A rehabilitation glove gets its air through one hose. A weak-handed user or a helper plugs it into the pump unit before each session and takes it out afterwards.

- Socket in the pump unit: 6.6 mm bore, with bayonet slots for two 2.2 mm pins, 9.4 mm across their tips and 3 mm in from the face.
- Seal: one O-ring, 4 mm inside, 1.5 mm cord.
- Hose: silicone, 4 mm bore, 6.4 mm outside, pushed on by hand without a clamp.
- Air from -60 to +120 kPa, at up to 10 l/min.
- It must be easy to grip and twist.
- Indoor use, some sweat; hundreds of connections.
- Volume: 30,000 a year.

Air pushes the plug out with only 0.12 MPa × 34 mm² = 4 N, so two small pins hold it. What counts is sliding and sealing many times. I mould it in acetal, which slides well and wears little, in one piece with its pins.

- The nose is 6.4 mm in diameter and 11 mm long, with a tapered end to find the bore.
- The groove is 4.2 mm in diameter. In the 6.6 mm socket that leaves 1.2 mm for the 1.5 mm cord, a squeeze of 20 %. Its 2.1 mm width gives the squeezed ring room.
- The grip is 12 mm long and 9.4 mm across, with four ribs for the fingers. They run round it, so they help to pull but not to twist: at a friction of 0.3, a pinch of 10 N turns it with only 0.3 × 10 N × 9.4 mm = 28 N mm, and sweat lowers that. That is too little for a weak hand, so the grip has two flat wings along its 12 mm, 20 mm across and 3 mm thick, in the plane of the pins so that the mould still opens. Thumb and finger push on them 16 mm apart, 2 mm in from the tips, and the same 10 N gives 160 N mm. At the end of the slots that puts 20 N on each pin, about 15 MPa in bending, where acetal bears some 60. The wings turn right in front of the socket's face, and their corners sweep 20.2 mm, so I ask the pump unit's designer to keep a circle of 22 mm clear there, and room for the fingers round it.
- The barb's 5 mm crest stretches the 4 mm hose by a quarter, which holds it without a clamp.
- The bore is 2 mm at the middle of the grip and widens toward both ends, so two core pins can draw. Nearly 1 mm of wall remains under the groove.

The part in build123d (millimetres):

```python
"""Hose plug. x = 0 is at the barb's root, and the socket's face is at x = GRIP_L."""

from math import radians, tan
from build123d import *

PIN_DRAFT = 0.55
STEM_D, BARB_D, BARB_TIP_D, BARB_L, BARB_TIP_L, AIR_D = 4.4, 5, 4.2, 6.5, 3, 2  # for tube of 4 mm bore
GRIP_D, GRIP_L, GRIP_RIBS, NOSE_D, NOSE_L = 9.4, 12, 4, 6.4, 11  # the hose plug, for a bayonet socket of 6.6 mm bore in the pump unit
GROOVE_D = 4.2
GROOVE_W = 2.1
GROOVE_X = GRIP_L + 7.5
BAYONET_D = 2.2
BAYONET_X = GRIP_L + 3
WING_W, WING_T, WING_R = 20, 3, 2  # across both wings, their thickness and their corners


def turned(outline, axis=Axis.X):
    """A solid of revolution from (along, diameter) pairs."""
    with BuildPart(mode=Mode.PRIVATE) as part:
        with BuildSketch(Plane.XY if axis == Axis.X else Plane.ZX):
            Polygon(*[(a, d / 2) for a, d in outline], align=None)
        revolve(axis=axis)
    return part.part


def barb(start, end=None):
    """(along, diameter) from a barb's root to its tip."""
    end = end or start + BARB_L
    return [(start, STEM_D), (end - BARB_TIP_L, STEM_D), (end - BARB_TIP_L, BARB_D), (end - BARB_TIP_L + 0.5, BARB_D), (end, BARB_TIP_D)]


def air_way(start, end, d=AIR_D):
    """A moulded bore along x, which widens toward its end."""
    return turned([(start, 0), (start, d), (end, d + 2 * abs(end - start) * tan(radians(PIN_DRAFT))), (end, 0)])


def ribs(length, count, d, groove_d):
    """(along, diameter) of a ribbed grip."""
    rib = length / (2 * count - 1)
    return [(rib * (k + end), groove_d if k % 2 else d) for k in range(2 * count - 1) for end in (0, 1)]


grip, (x0, x1) = ribs(GRIP_L, GRIP_RIBS, GRIP_D, GRIP_D - 1.6), (GROOVE_X + side * GROOVE_W / 2 for side in (-1, 1))
nose = [(GRIP_L, NOSE_D), (x0, NOSE_D), (x0, GROOVE_D), (x1, GROOVE_D), (x1, NOSE_D), (GRIP_L + NOSE_L - 1, NOSE_D), (GRIP_L + NOSE_L, NOSE_D - 1)]
with BuildPart() as part:
    add(turned([(-BARB_L, 0), *[(-x, d) for x, d in barb(0)[::-1]], *grip, *nose, (GRIP_L + NOSE_L, 0)]))
    with Locations((BAYONET_X, 0)):
        Cylinder(BAYONET_D / 2, GRIP_D, rotation=(90, 0, 0))
    with BuildSketch(), Locations((GRIP_L / 2, 0)):  # wings to twist it by, in the plane of the pins, where the mould parts
        RectangleRounded(GRIP_L, WING_W, WING_R)
    extrude(amount=WING_T / 2, both=True)
    add([air_way(GRIP_L / 2, end) for end in (-BARB_L, GRIP_L + NOSE_L)], mode=Mode.SUBTRACT)

result = part.part
```
